- Holds a carbon tube, 20 mm outside with a 1 mm wall, midway between two flat plates in a drone's arms and legs.
- The plates' inner faces are 26 mm apart and must be kept at that distance.
- Two M3 bolts with lock nuts cross from plate to plate, square to the tube, 13.5 mm either side of its axis.
- Along the tube there is room for 8 mm.
- The tube must neither slide nor turn, and may not be drilled or crushed.
- Loads across the tube: 160 N square to the plates from a rotor at full thrust; in hard landings 470 N square to the plates or 570 N parallel to them.
- Dry outdoor use with steady vibration.
- 8,400 a year.

One piece has to space the plates and grip the tube, with only the two bolts to do it. I make it a 34 x 26 x 5 mm collar with a reamed 20 mm bore and cut a 0.8 mm slit through one side. The solid side sets the 26 mm. The bolt across the slit squeezes the tube: at 0.3 N m over the lock nut's drag it pulls about 0.3/(0.2 x 0.003) = 500 N, for an estimated grip of 3 N m, to be tested.

Between its chamfers the bore bears on 4.4 mm of tube. The bolt, levering about the solid side, presses there with about 2 x 500/(20 x 4.4) = 11 MPa, and the hard landing adds 570/(20 x 4.4) = 6.5 MPa. That makes 18 MPa, which a 1 mm carbon wall can take. The bolt holes keep 1.9 mm of metal to the bore and to the ends, but only 0.9 mm to the flat faces, so the jig must centre them in the bar's thickness.

At 8,400 a year the shape must come from stock. Flat aluminium bar is already 5 mm thick, so each piece is sawn off, reamed, drilled in a jig, faced to height and slit. Chamfers of 0.3 mm let the tube enter without fraying.

CAD program (build123d, mm):

```python
"""Tube clamp. A slit collar; the tube's axis is Z. Its solid side spaces the two plates, and the bolt across the slit squeezes the tube."""

from build123d import *

GAP = 26  # between the plates' inner faces
M3_CLOSE = 3.2
TUBE_D = 20
CLAMP_W, CLAMP_PITCH = 34, 27
CLAMP_T = 5
CLAMP_SLIT = 0.8  # one of the two bolts draws it shut
CLAMP_LEAD = 0.3
BOLT_SIDES = (-CLAMP_PITCH / 2, CLAMP_PITCH / 2)

with BuildPart() as part:
    Box(CLAMP_W, GAP, CLAMP_T)
    Hole(TUBE_D / 2)
    chamfer(part.edges().filter_by(GeomType.CIRCLE), CLAMP_LEAD)
    with Locations(*[Plane.XZ * Pos(t, 0) for t in BOLT_SIDES]):
        Hole(M3_CLOSE / 2)
    Box(CLAMP_W, CLAMP_SLIT, CLAMP_T, align=(Align.MIN, Align.CENTER, Align.CENTER), mode=Mode.SUBTRACT)

result = part.part
```
